Pens from 7 to 15 mm across, weighing up to 0.2 kg, are held upright by this part on the moving slide of a drawing machine. Its datum is the axis of a 10 mm pen: the slide's flat face lies 8.5 mm behind, with two M2 screws coming through it 6 mm to each side and standing 3.5 mm out of it, and an M4 thumb screw with 14 mm below its head presses the pen from the front. Pens are changed by hand many times a day and must come back upright without adjustment, and the yearly need is 1,000.

A pen stands upright only if it is pressed into a vee, so the ring has a 120 degree vee at the back and the screw opposite. A round pen of any size then touches along two lines. The price is that the axis shifts with the barrel: 2.9 mm forward for 15 mm, 1.7 mm back for 7 mm.

The opening is 15.5 mm. The vee's root has a 3.2 mm radius, less than the 3.5 mm of the thinnest pen, so that pen still rests on the flanks.

A boss 8 mm wide reaches 15.5 mm forward. That gives the M4 thread about 4.5 mm of length, and with a 7 mm pen the screw's head still stops 0.3 mm short of it.

I mill it from 6061, 8 mm high, outline and opening in one set-up. The ring's wall is 1.75 mm. The two M2 threads at the back are 4.2 mm deep and end before the vee.

The part in CadQuery (millimetres):

```python
"""Pen clamp. The thumb screw presses a pen of 7 to 15 mm into the vee at the back of the ring."""

import math
import cadquery as cq

THICK = 2
PLATE_FRONT = 26.5
HEAD_FACE = PLATE_FRONT - THICK
RAIL_H = 8
SLIDE_T = 8
SLIDE_FACE = HEAD_FACE - RAIL_H - SLIDE_T
PEN_D = 10
RING_BORE, RING_D, RING_H, RING_Z, RING_VEE = 15.5, 19, 8, 51, 120
RING_Y = -(RING_BORE - PEN_D) / 2 / math.sin(math.radians(RING_VEE / 2))
RING_BOSS_W, RING_BOSS_Y, RING_SCREW_PITCH, RING_FILLET = 8, -15.5, 12, 3.2
RING_THREAD, RING_DRILL = 4.2, 5
SIDES = (-1, 1)

RING_HOLES = [(s * RING_SCREW_PITCH / 2, RING_Z) for s in SIDES]


def clamp_body():
    slope = math.radians(90 - RING_VEE / 2)
    touch = (RING_BORE / 2 * math.sin(slope), RING_Y + RING_BORE / 2 * math.cos(slope))
    opening = (
        cq.Workplane("XY")
        .moveTo(-touch[0], touch[1])
        .lineTo(0, PEN_D / 2 / math.cos(slope))
        .lineTo(*touch)
        .threePointArc((0, RING_Y - RING_BORE / 2), (-touch[0], touch[1]))
        .close()
        .extrude(RING_H / 2, both=True)
        .edges("|Z")
        .edges(">Y")
        .fillet(RING_FILLET)
    )
    boss = (
        cq.Workplane("XY")
        .center(0, (RING_BOSS_Y + RING_Y) / 2)
        .rect(RING_BOSS_W, RING_Y - RING_BOSS_Y)
        .extrude(RING_H / 2, both=True)
    )
    return (
        cq.Workplane("XY")
        .moveTo(-RING_D / 2, RING_Y)
        .lineTo(-RING_D / 2, SLIDE_FACE)
        .lineTo(RING_D / 2, SLIDE_FACE)
        .lineTo(RING_D / 2, RING_Y)
        .threePointArc((0, RING_Y - RING_D / 2), (-RING_D / 2, RING_Y))
        .close()
        .extrude(RING_H / 2, both=True)
        .union(boss)
        .edges("|Z")
        .edges(">>Y[1]")
        .fillet(RING_FILLET)
        .cut(opening)
    )


clamp = (
    clamp_body()
    .copyWorkplane(cq.Workplane("XZ", origin=(0, RING_BOSS_Y, 0)))
    .hole(4, RING_Y - RING_BOSS_Y)
    .copyWorkplane(cq.Workplane("ZX", origin=(0, SLIDE_FACE, 0)))
    .pushPoints([(0, x) for x, _ in RING_HOLES])
    .cboreHole(1.6, 2, RING_THREAD, RING_DRILL)
)

result = clamp
```
